Two gearmotors drive the doors of a delivery robot. Each rides on its own cross shaft, and this bracket under a 2 mm shelf only has to stop them turning, up to 2.5 N m each. From the point of the shelf's underside midway between the shafts, 70.5 mm ahead of the robot's centre, the shafts run along x at y = ±37.5, 23 mm down. The motor at y = −37.5 has its mounting face at x = +50, the other at x = −50, and both bodies lie inward. Each is held through two soft grommets, 5 mm long, for 9.5 mm holes in 2 mm sheet: at y = −61.5, 17 mm down, and y = −25.5, 49 mm down, on the first; at y = +61.5 and +25.5, at the same depths, on the second. M4 screws come through the shelf at (−30, 0), (−30, −55), (30, 0) and (30, 55). The goods bay begins 60 mm down.

Because the shafts carry the motors' weight, the bracket sees only torque. The two grommets of a motor are 48 mm apart, so 2.5 N m puts about 52 N on each, and 2 mm sheet is enough.

One channel serves both motors: a top face against the shelf and a leg at each end, 144 mm long. The legs' outer faces are at x = ±53.5. A 5 mm grommet on 2 mm sheet leaves 1.5 mm of rubber on each side, so the motor's face comes to 50 mm and metal never touches metal.

Each leg has two 9.5 mm grommet holes for its own motor, and both legs have 20 mm holes where the shafts and hubs pass without contact. Four clinch nuts in the top face take the shelf screws, since nobody can hold a nut above the bay. The legs end 58 mm down. Laser cutting and two bends need no dies.

The model, in build123d:

```python
"""Motor bracket."""

from functools import cache
from math import pi
from build123d import *

sides = (-1, 1)
nut_hole = {4: 5.4, 5: 6.4}  # self-clinching nuts
light = 2
upper_travel = 320
lower_travel = 260
shelf_top = 595
shoulder_l = 5
block_l = 40
block_pitch = 80
block_holes = [(a * 7.5, b * 8) for a in sides for b in sides]
module = 1.5
pinion_teeth = 18
pitch, pinion_r = pi * module, module * pinion_teeth / 2
rack_line_y = 23.5
shaft_z = 570
motor_x = 50
motor_bracket_bolts = [(s * 30, s * y) for s in sides for y in (0, 55)]
grommet_hole = 9.5
grommet_flange = (shoulder_l - light) / 2
motor_holes = [(-24, 6), (12, -26)]
buffer_d = 10
doors = {
    "Lower": dict(rail_y=-145, block_z=460, travel=lower_travel, carrier=(284, 590), boss_x=178, boss_y=-186, boss_zs=(305, 425, 545),
                  rack_teeth=61, rack_z=shaft_z - 27.5 * pitch, rack_screws=(-115, 0, 115), rail_screws=(-120, -40, 40, 100, 160), switch_zs=(294, 856), motor_side=1),
    "Upper": dict(rail_y=-70, block_z=720, travel=-upper_travel, carrier=(596, 890), boss_x=203, boss_y=-175, boss_zs=(620, 740, 860),
                  rack_teeth=74, rack_z=shaft_z + 34 * pitch, rack_screws=(-125, 0, 125), rail_screws=(-210, -110, -10, 90, 170), switch_zs=(294, 896), motor_side=-1),
}
for door in doors.values():
    door["shaft_y"] = door["rail_y"] + rack_line_y + pinion_r
    door["block_zs"] = [door["block_z"] + s * block_pitch / 2 for s in sides]
    door["block_screws"] = [(door["rail_y"] + dy, z + dz) for z in door["block_zs"] for dy, dz in block_holes]
    door["rail_l"] = abs(door["travel"]) + block_pitch + block_l
    door["rail_z"] = door["block_z"] + door["travel"] / 2
    door["buffer_zs"] = [door["rail_z"] + s * (door["rail_l"] + buffer_d) / 2 for s in sides]
drive_y = (doors["Lower"]["shaft_y"] + doors["Upper"]["shaft_y"]) / 2


def flank(x, datum=0):
    """Upright plane at x that looks right, with y and the height as coordinates."""
    return Plane((x, 0, -datum), x_dir=(0, 1, 0), z_dir=(1, 0, 0))


def discs(plane, points, d):
    with BuildSketch(plane) as sketch:
        with Locations(*points):
            Circle(d / 2)
    return sketch.sketch


def folded(plane, t, *points):
    """Section of bent sheet: the points follow one face, the metal lies to their left, and bends have an inside radius of t."""
    line = [Vector(p) for p in points]
    ways = [(b - a).normalized() for a, b in zip(line, line[1:])]
    lefts = [Vector(-w.Y, w.X) for w in ways]
    other = [p + (a + b) * (t / (1 + a.dot(b))) for p, a, b in zip(line, lefts[:1] + lefts, lefts + lefts[-1:])]
    with BuildSketch(plane) as section:
        with BuildLine():
            Polyline(*line, *other[::-1], close=True)
        make_face()
        for k in range(1, len(line) - 1):
            turns_left = ways[k - 1].cross(ways[k]).Z > 0
            for spot, inside in ((line[k], not turns_left), (other[k], turns_left)):
                fillet(section.vertices().sort_by_distance(spot)[0], t if inside else 2 * t)
    return section.sketch


def drill(plane, points, d, reach=5):
    """Holes that reach so far to both sides of the plane."""
    extrude(discs(plane, points, d), reach, both=True, mode=Mode.SUBTRACT)


@cache
def make_motor_bracket():
    """Each gearmotor rides on its shaft, and a leg takes only its torque, through two rubber grommets. Origin: the middle of its top face."""
    x, low = motor_x + grommet_flange + light, shaft_z - 35 - (shelf_top - light)
    with BuildPart() as bracket:
        extrude(folded(Plane.XZ, light, (x, low), (x, 0), (-x, 0), (-x, low)), 72, both=True)
        drill(Plane.XY, motor_bracket_bolts, nut_hole[4])
        for d in doors.values():
            s, y = d["motor_side"], d["shaft_y"] - drive_y
            drill(flank(0, shelf_top - light), [(y, shaft_z)], 20, x)
            drill(flank(s * x, shelf_top - light), [(y + s * dy, shaft_z + dz) for dy, dz in motor_holes], grommet_hole)
    return bracket.part


result = make_motor_bracket()
```
